- Joins magnet ring, shaft and propeller of a small flooded boat motor that runs at 9,000 rpm.
- Datum: shaft axis, s forward from the duct's outlet.
- Shaft: 4 mm, pressed in, starting at s 9.
- Magnet ring: bonded on, 27.5 mm outside, 25.5 mm bore, aft end at s 13.
- Bearing: inner ring 5.6 mm outside, aft face at s 17. It hands the propeller's push on to a second bearing farther forward; the outer ring must not be touched.
- Fixed bearing tube: 11 mm diameter, begins at s 15.5; 7 mm hole. Parts may stray 0.5 mm together.
- Propeller: seats at s 9 in a 27.7 mm bore, two M2.5 screws at x ±8. It has two 4 mm water holes at y ±8.
- Loads: 0.42 N·m, 70 N ahead, 48 N astern.
- Silty fresh water; the windings need it for cooling.
- 240 a year.

At 9,000 rpm the magnet seat must run true to the shaft. So rim, nose and reamed bore are turned in one chucking, from aluminium, which keeps the rotor light. Hard anodising protects it in silty water. The layer adds about 0.03 mm to a diameter and takes as much from a bore, which is more than the whole press on the shaft. So bore and threads are plugged for it, and the rim is turned 0.03 mm under its drawn size.

The body is a disc from s 9 to 14.7. That leaves 0.8 mm to the fixed tube, against 0.5 mm of possible stray. A 5.4 mm nose goes on through the tube's hole to s 17 and touches only the bearing's inner ring: 70 N over 7.8 mm² is 9 MPa. The bore is 3.98 mm, for a press on the shaft, and 8 mm long. Astern, the 48 N reach the shaft through this press alone: over 98 mm² at a friction of 0.1 they need 5 MPa, and 0.02 mm of press gives over 50 MPa.

The magnet ring sits on a 1.7 mm rim against a shoulder. The torque makes 420 / 12.75 = 33 N there, and over 112 mm² of glue that is 0.3 MPa.

Two M2.5 threads take the propeller. Two 4 mm holes line up with its own and let water through to the windings.

CAD program (CadQuery, mm):

```python
"""Rotor bell."""

import cadquery as cq

LEAD_IN = 0.4
ROTOR_D = 27.5
SHAFT_D = 4
BELL_S = 9
ROTOR_S = 13
TUBE_S = 15.5
BEARINGS_S = (17, 38.5)
PROP_SCREWS = [(-8, 0), (8, 0)]

NOSE_D = 5.4
RIM_D, RIM_END = 25.5, TUBE_S - 0.8  # the rotor ring's seat, clear of the bearing tube
BELL_OUTSIDE = [(ROTOR_D / 2 - LEAD_IN, BELL_S), (ROTOR_D / 2, BELL_S + LEAD_IN), (ROTOR_D / 2, ROTOR_S), (RIM_D / 2 - 0.02, ROTOR_S),
                (RIM_D / 2 - 0.02, RIM_END - 0.3),
                (RIM_D / 2 - 0.32, RIM_END), (NOSE_D / 2 + 0.5, RIM_END), (NOSE_D / 2, RIM_END + 0.5), (NOSE_D / 2, BEARINGS_S[0])]
BELL_VENTS, BELL_VENT_D, BELL_BORE = [(0, -8), (0, 8)], 4, SHAFT_D - 0.02  # reamed for a press on the shaft

bell = (
    cq.Workplane("XZ")
    .polyline(BELL_OUTSIDE + [(BELL_BORE / 2 + 0.2, BEARINGS_S[0]), (BELL_BORE / 2, BEARINGS_S[0] - 0.2), (BELL_BORE / 2, BELL_S)])
    .close()
    .revolve(360, (0, 0), (0, 1))
)
screws = cq.Workplane("XY", origin=(0, 0, BELL_S)).pushPoints(PROP_SCREWS).circle(2.5 / 2).extrude(10)  # M2.5
vents = cq.Workplane("XY", origin=(0, 0, BELL_S)).pushPoints(BELL_VENTS).circle(BELL_VENT_D / 2).extrude(10)  # water flows through to cool the windings

result = bell.cut(screws).cut(vents)
```
